Inside a transformer tank, two braces steady the top of the core and coils. Each end needs a seat on the 8 mm side wall, 160 a year. The seat must also stiffen the wall where a lifting lug pulls outside.

Datums are the brace's underside, its centreline and the wall's inner face. The brace is 80 mm wide and 12 mm thick, with 5 mm of side play. Its M16 x 40 bolt comes from above, 25 mm from the wall. Shims of 2 to 10 mm, normally 6, go under it. The tank's rim is 228 mm up.

Outside, the lug's rib, 25 mm thick and 35 mm off the centreline, meets the wall from 78 to 212 mm up. The crane pulls 26 kN upward, 138 mm outside the wall.

The core assembly is lowered past, 62 mm from the wall. Everything lies in hot oil. The core is earthed to the tank through the braces and their seats.

One L-shaped piece does both jobs. Its foot carries the brace, and its upright backs the wall against the lug's moment of 26 kN × 0.138 m = 3.6 kN·m.

The foot is 25 mm thick and tapped M16. With the 12 mm brace and a 6 mm shim, the 40 mm bolt has 22 mm of thread in it. No nut has to be held below.

The upright is 25 mm thick and starts 45 mm from the brace's centreline, which leaves the 5 mm of play. It still overlaps the lug's rib by 2.5 mm. It rises to the rim, and the piece reaches 109 mm below the rib's lower end, so the wall is not left to bend right at that end.

The L is flame cut from 50 mm S235 plate, so no weld joins foot and upright. At 50 mm deep it leaves 12 mm for the core assembly to pass. It is painted after welding, with the thread and the foot's top masked, so that bolt and shim meet bare steel and earth the core.

CAD program (build123d, mm):

```python
"""Brace lug. A top brace is shimmed on its foot, and its upright stiffens the wall behind a lifting lug.
The origin is on the foot's top, at the brace's centreline and 6 below its underside; y is up, and z is square to the wall."""

from build123d import *

SKID_H = 120
FLOOR_T = 12
FLOOR_Z = SKID_H + FLOOR_T
RIM_Z = 1830
LUG_T = 25
CORE_STEPS = ((260, 42.5), (240, 65), (210, 87), (170, 107), (120, 120))
CORE_W = CORE_STEPS[0][0]
WINDOW_H = 900
FOOT = (100, 600, 30)
YOKE_PAD_T = 10
YOKE_SPAN = WINDOW_H + CORE_W
CORE_Z = FLOOR_Z + FOOT[2] + YOKE_PAD_T + (YOKE_SPAN + CORE_W) / 2
CLAMP_H = 250
CLAMP_SPAN = YOKE_SPAN + CORE_W + 2 * YOKE_PAD_T - CLAMP_H
CLAMP_TOP = CORE_Z + (CLAMP_SPAN + CLAMP_H) / 2
BRACE = (80, 856, 12)
BRACE_LUG_W = 50
BRACE_PLAY = 5
SHIM_T = 6
X, Y, Z = Vector(1, 0, 0), Vector(0, 1, 0), Vector(0, 0, 1)
ON_BASE = (Align.CENTER, Align.CENTER, Align.MIN)


def frame(origin, z=Z, x=X):
    """A place with its z axis along z, and its x axis as near to x as may be."""
    z = Vector(z).normalized()
    return Location(Plane(origin, x - z * x.dot(z), z))


def pierce(holes):
    """Round holes (x, y, diameter) in the sketch at hand."""
    for diameter in {h[2] for h in holes}:
        with Locations(*[h[:2] for h in holes if h[2] == diameter]):
            Circle(diameter / 2, mode=Mode.SUBTRACT)


def boss(places, diameter, length, mode=Mode.ADD):
    """A cylinder along +z of each place, on the part at hand."""
    with Locations(*places):
        Cylinder(diameter / 2, length, align=ON_BASE, mode=mode)


def bore(places, diameter, length):
    boss(places, diameter, length, Mode.SUBTRACT)


def outline(points):
    """A sketch through points (x, y) or (x, y, corner radius)."""
    if sum(a[0] * b[1] - a[1] * b[0] for a, b in zip(points, [*points[1:], points[0]])) < 0:
        points = points[::-1]
    with BuildSketch() as sketch:
        Polygon(*[p[:2] for p in points], align=None)
        for radius in sorted({p[2] for p in points if len(p) > 2}):
            spots = [Vector(p[:2]) for p in points if p[2:] == (radius,)]
            fillet([v for v in sketch.vertices() if any((Vector(v) - s).length < 0.001 for s in spots)], radius)
    return sketch.sketch


def plate(points, thickness, holes=()):
    with BuildPart() as part:
        with BuildSketch():
            add(outline(points))
            pierce(holes)
        extrude(amount=thickness)
    return part.part


x, top = BRACE[0] / 2 + BRACE_PLAY, RIM_Z - CLAMP_TOP + SHIM_T
with BuildPart() as part:
    add(plate([(-x, -LUG_T), (x + LUG_T, -LUG_T), (x + LUG_T, top), (x, top), (x, 0, 3), (-x, 0)], BRACE_LUG_W))
    bore([frame((0, 0, BRACE_LUG_W / 2), -Y)], 16, LUG_T)

result = part.part
```
